- Covers the back of a robot thumb's first link and the drive that lies on it. Datum: the centre of the link's base hinge.
- The link is 22.8 mm wide. Its back face is 5.2 mm behind the hinge, with M1.6 threads 10 mm to each side, 25 mm along.
- The drive, 13 mm across, reaches 18 mm behind the hinge.
- The base turns inside an egg-shaped palm opening, whose lower end is a ball of 21.5 mm radius about the hinge.
- A shaft with a 9.5 mm spring enters from below, leaning 25 degrees sideways. The link bends 45 degrees relative to it.
- Flat leads leave toward the palm, 8.5 mm behind and 3 mm along; their largest plug is 2.6 × 1.2 mm end-on.
- The next joint lies 44.5 mm along, with caps of 10.4 mm diameter on the link's sides. The next link's cover starts 5 mm short of that joint and stands up to 15.2 mm behind it.
- It is seen and knocked, but carries no working load.
- 150 a year; no money for tooling.

With no budget for a mould, the fairing is printed in ASA, outside up, and painted. Supports then mark only the hidden side.

The drive and the palm opening leave a narrow space between them. The outside swells to 20.2 mm behind the hinge, about 1 mm inside the opening's ball. A wall of 1.5 mm then leaves roughly 0.7 mm to the drive. From there the form narrows toward the next joint.

A shallow groove, 9 mm long, in the side away from the palm would thin the plain wall to 0.4 mm at its lower end, too little for a printed cover that gets knocked. So the inside behind the groove is filled out to 12.1 mm from the middle. That leaves 1 mm of wall, and 0.7 mm to the link.

Two pads inside, 5 mm deep, stand on the link's back face. They bring the M1.6 screws in from outside without bending the thin wall.

The lower end is cut by a slot 10.6 mm wide, long enough for the shaft and its spring through the whole bend. A round hole of 5.5 mm in the side lets the leads and their plugs through one after another.

CAD program (CadQuery, mm):

```python
"""Thumb fairing."""

import math
import cadquery as cq

CLEARANCE = {1.6: 1.8, 2: 2.3, 2.5: 2.8, 3: 3.4}
CAP_HEAD = {1.6: 3, 2: 3.8, 2.5: 4.5, 3: 5.5}  # ISO 4762
THUMB_OUTER, THUMB_LUG = 11.4, 5.2  # half width, the radius of the lugs
PALM_WAY = 5.5
GUARD_SCREW = 1.6
PLASTIC_SCREW = (1.6, 4, 1.25)
YOKE_LEAN = 25
THUMB_LENGTH = 44.5
BASE_RANGE = (-10, 35)
YOKE_FACE = 11
FAIRING = ((-19.5, 2.5, 3), (-18, 7.1, 8.9), (-13, 12.1, 15.4), (-6, 14.4, 19.2), (3, 14.6, 20.2), (14, 14.5, 19.8), (24, 14.2, 18.4), (31, 13.8, 16), (38, 13.3, 11))  # z, half width, back
FAIRING_ROOM = ((-17.9, 2.2, 2.7), (-16.7, 6.1, 7.9), (-12.2, 10.7, 14.1), (-5.6, 12.9, 17.7), (3, 13.1, 18.7), (14, 13, 18.3), (24, 12.7, 16.9), (31, 12.3, 14.4), (39, 11.8, 8.6))
FAIRING_FRONT, FAIRING_SCREW, FAIRING_SEAT, FAIRING_SLOT, FAIRING_CABLE = -4.5, (10, 25), 5, (1, 28.5, 9, 2.4), (8.5, 3)
FAIRING_SIDE_SCREW = (13.5, 7.7, 29.6)


def window(u0, u1, v0, v1, radius):
    """A rectangle between its edges, with round corners."""
    return (
        cq.Sketch()
        .push([((u0 + u1) / 2, (v0 + v1) / 2)])
        .rect(u1 - u0, v1 - v0)
        .reset()
        .vertices()
        .fillet(radius)
        .reset()
    )


def bore(at, way, d, depth):
    """The tool for a hole from a point."""
    return cq.Solid.makeCylinder(d / 2, depth, cq.Vector(*at), cq.Vector(*way))


def section(z, half, back, fullness):
    """A smooth outline at height z: fullness 2 is an ellipse, 6 nearly a rectangle."""
    points = []
    for k in range(32):
        c, s = math.cos(k * math.pi / 16), math.sin(k * math.pi / 16)
        r = (abs(c) ** fullness + abs(s) ** fullness) ** (-1 / fullness)
        points.append(cq.Vector(half * r * s, back * r * c, z))
    edge = cq.Edge.makeSpline(points, periodic=True, parameters=list(range(33)))
    return cq.Wire.assembleEdges([edge])


def skin(rows):
    """A solid lofted through rows (z, half width, back)."""
    return cq.Solid.makeLoft([section(z, half, back, 2.3 + max(z, 0) / 25) for z, half, back in rows])


(sx, sz), (slot_y, slot_z, slot_length, slot_width), lug = FAIRING_SCREW, FAIRING_SLOT, THUMB_LUG
fairing = cq.Workplane(obj=skin(FAIRING)).cut(skin(FAIRING_ROOM))

# keeps 1 mm of wall behind the side's groove
pad_y = slot_y - slot_width / 2 - 2
fairing = fairing.union(
    cq.Workplane("XY", origin=(12.1, pad_y, slot_z - slot_length / 2 - 2))
    .box(13 - 12.1, lug + 1 - pad_y, slot_length + 4, centered=False)
)
for s in (1, -1):
    top = (FAIRING_SIDE_SCREW[2] if s > 0 else sz) + 2.6
    fairing = fairing.union(
        cq.Workplane("XZ", origin=(0, lug, 0))
        .placeSketch(window(s * (sx + 0.3) - 2.7, s * (sx + 0.3) + 2.7, sz - 2.6, top, 1))
        .extrude(-FAIRING_SEAT)
    )

# room for the lugs and the thumb in front of them
r = lug + 0.1
out = math.atan2(50, lug) - math.acos(r / math.hypot(lug, 50))
middle = (out - math.pi / 2) / 2
fairing = fairing.cut(
    cq.Workplane("YZ")
    .moveTo(0, -r)
    .threePointArc((r * math.cos(middle), r * math.sin(middle)), (r * math.cos(out), r * math.sin(out)))
    .lineTo(lug, 50)
    .lineTo(-30, 50)
    .lineTo(-30, -r)
    .close()
    .extrude(THUMB_OUTER + 0.25, both=True)
)
fairing = fairing.cut(
    cq.Workplane("YZ")
    .polyline([(FAIRING_FRONT, 50), (-30, 50), (-30, -25), (-12, -25), (-12, -11), (FAIRING_FRONT - 2.5, -7.5), (FAIRING_FRONT, -3)])
    .close()
    .extrude(20, both=True)
)
fairing = fairing.cut(bore((0, *FAIRING_CABLE), (-1, 0, 0), PALM_WAY, 20))  # on the side that faces into the palm through the whole swing
fairing = fairing.cut(
    cq.Workplane("YZ").center(0, THUMB_LENGTH).circle(lug + 1.7).extrude(20, both=True)
)
fairing = fairing.cut(
    cq.Workplane("YZ").polyline([(22, 24.5), (7, 35), (6, 45), (22, 45)]).close().extrude(20, both=True)
)

YOKE_SHAFT = cq.Location((0, 0, 0), (0, 1, 0), -YOKE_LEAN)  # the shaft's sideways lean, before the link bends
for angle, back in ((0, 10.2), (BASE_RANGE[1], 5.3)):  # way for the swing shaft and its spring
    shaft = cq.Location((0, 0, 0), (1, 0, 0), -angle) * YOKE_SHAFT
    way = (
        cq.Workplane("XY", origin=(0, 0, -YOKE_FACE))
        .placeSketch(window(-5.3, 5.3, -25, back, 4.6))
        .extrude(-15)
    )
    fairing = fairing.cut(way.val().moved(shaft))

fairing = fairing.cut(
    cq.Workplane("YZ", origin=(13.1, 0, 0))
    .placeSketch(window(slot_y - slot_width / 2, slot_y + slot_width / 2, slot_z - slot_length / 2, slot_z + slot_length / 2, 1))
    .extrude(20 - 13.1)
)
for s in (1, -1):
    fairing = fairing.cut(bore((s * sx, lug, sz), (0, 1, 0), CLEARANCE[GUARD_SCREW], 20))
    head = CAP_HEAD[GUARD_SCREW] + 0.5
    fairing = fairing.cut(
        cq.Workplane("XZ", origin=(s * (sx + 3), lug + FAIRING_SEAT, sz))
        .slot2D(6 + head, head)
        .extrude(-(25 - lug - FAIRING_SEAT))
    )

# the seat and pilot hole of a thread-forming screw, whose head lies flush with a point
d, length, pilot = PLASTIC_SCREW
x, y, z = FAIRING_SIDE_SCREW
fairing = fairing.cut(bore((x + 1, y, z), (-1, 0, 0), CAP_HEAD[d] + 0.3, d + 1))
fairing = fairing.cut(bore((x, y, z), (-1, 0, 0), pilot, d + length + 0.6))

result = fairing
```
